At each end of a robot's table axis a block stops the table, and 600 are needed a year; one end also homes the axis, the other tightens its belt, and one design should serve both. Heights are from its foot on the bed, and widths from the centre line: M4 screws come up through the bed 44 mm either side, 12.5 mm from the outer face; a rubber buffer with M4 stud sits 32 mm to one side and 24.5 mm up, 25 mm inside the outer face, and is hit with up to 320 N. A forked sensor (25 mm wide, M3 holes 19 apart) stands 16 mm up, 3.5 mm outward of the buffer's seat, and its blade may run on 12 mm; an M4 belt screw pulls 150 N on the centre line, 18.5 mm up. An end sheet is held by M4 screws 43 mm either side, 21.5 mm up; the decks beside the block leave room 99 mm wide, and the cover 38.5 mm high.

The hit of the buffer settles how the block is held. 320 N at 24.5 mm tips it about its outer edge, 12.5 mm behind the screws, which pulls them with 627 N. The screw nearer the buffer takes 86 % of that, 540 N, or about 62 MPa in an M4. Two screws are enough.

It is milled from 6061 plate, 98 mm wide and 35.5 mm high. A notch 32 mm wide, open at the top, takes the sensor. The blade can reach 3.5 + 12 = 15.5 mm into the block, so the notch is 17 mm deep. Its 3.5 mm corner radii let a 7 mm cutter make it.

The belt screw passes through the 8 mm wall behind the notch. Its head is sunk 4.2 mm so that the end sheet lies flat, which leaves 3.8 mm to carry 150 N. Every block gets all the holes, so there is no left or right part to mix up.

The model, in CadQuery:

```python
"""Y end block. z = 0 is the bed's underside, 9.5 below the block's foot."""

import cadquery as cq

PITCH = {3: 0.5, 4: 0.7, 5: 0.8, 6: 1, 10: 1.5}
CLEAR = {3: 3.4, 4: 4.5, 5: 5.5, 6: 6.6}
COUNTERBORE = {3: 6.5, 4: 8, 5: 9.5}
BASE_H = 110
BASE_Z = 40
DECK_Z = BASE_Z + BASE_H
FLANGE_T = 10
CROSS_H = 77
PAD = 8
SEAT_STOCK = 1.5
Y_JACK_Z = 28
JACK_SINK = 4.2
STOP_TOP = 45
BUMPER_Z = 34
SENSOR_HOLES, SENSOR_IN, SENSOR_SEAT, NOTCH_W, NOTCH_DEEP, NOTCH_R = 19, 3.5, 25.5, 32, 17, 3.5
NOTCH_H = STOP_TOP + 2 * NOTCH_R - SENSOR_SEAT
BED_Z = BASE_Z + FLANGE_T + CROSS_H
Y_RAIL_Y = 32
Y_END_T = 25
Y_END_W = 98
Y_END_SCREW = 44
Y_PLATE_SCREW = (43, 8)


def tapped(face, points, size, depth):
    """Blind tapped holes, drilled three pitches deeper than the thread."""
    d = size - PITCH[size]
    drilled = depth + 3 * PITCH[size]
    hole = (
        cq.Workplane("XZ")
        .polyline([
            (0, 0),
            (size / 2, 0),
            (size / 2, -depth),
            (d / 2, -depth),
            (d / 2, -drilled),
            (0, -drilled - 0.3 * d),
        ])
        .close()
        .revolve(360, (0, 0), (0, 1))
        .val()
    )
    return face.pushPoints(points).eachpoint(lambda loc: hole.moved(loc), True)


def end_block(thickness, width, foot, screw_y, bumper_y, jack_z):
    """Closes a module: x = 0 is its inner face, with the bumper; the home sensor stands in its notch, and the jack screw passes through."""
    body = cq.Workplane("XY", origin=(0, 0, foot)).box(
        thickness, width, STOP_TOP - foot, centered=(False, True, False)
    )
    notch = (
        cq.Workplane("YZ", origin=(0, 0, SENSOR_SEAT + NOTCH_H / 2))
        .rect(NOTCH_W, NOTCH_H)
        .extrude(NOTCH_DEEP)
        .edges("|X")
        .fillet(NOTCH_R)
    )
    underside = cq.Workplane("YX", origin=(0, 0, foot))
    inner = cq.Workplane("ZY")
    seat = cq.Workplane("XY", origin=(0, 0, SENSOR_SEAT))
    return (
        body.cut(notch)
        .cut(tapped(underside, [(-screw_y, thickness / 2), (screw_y, thickness / 2)], 4, 12))
        .copyWorkplane(cq.Workplane("YZ", origin=(thickness, 0, jack_z)))
        .cboreHole(CLEAR[4], COUNTERBORE[4], JACK_SINK)
        .cut(tapped(inner, [(BUMPER_Z, bumper_y)], 4, 7))
        .cut(tapped(seat, [(SENSOR_IN, -SENSOR_HOLES / 2), (SENSOR_IN, SENSOR_HOLES / 2)], 3, 7))
    )


end = end_block(Y_END_T, Y_END_W, PAD + SEAT_STOCK, Y_END_SCREW, -Y_RAIL_Y, Y_JACK_Z)
plate_z = DECK_Z - BED_Z + Y_PLATE_SCREW[1]
outer = cq.Workplane("YZ", origin=(Y_END_T, 0, 0))
end = end.cut(tapped(outer, [(-Y_PLATE_SCREW[0], plate_z), (Y_PLATE_SCREW[0], plate_z)], 4, 9))

result = end
```
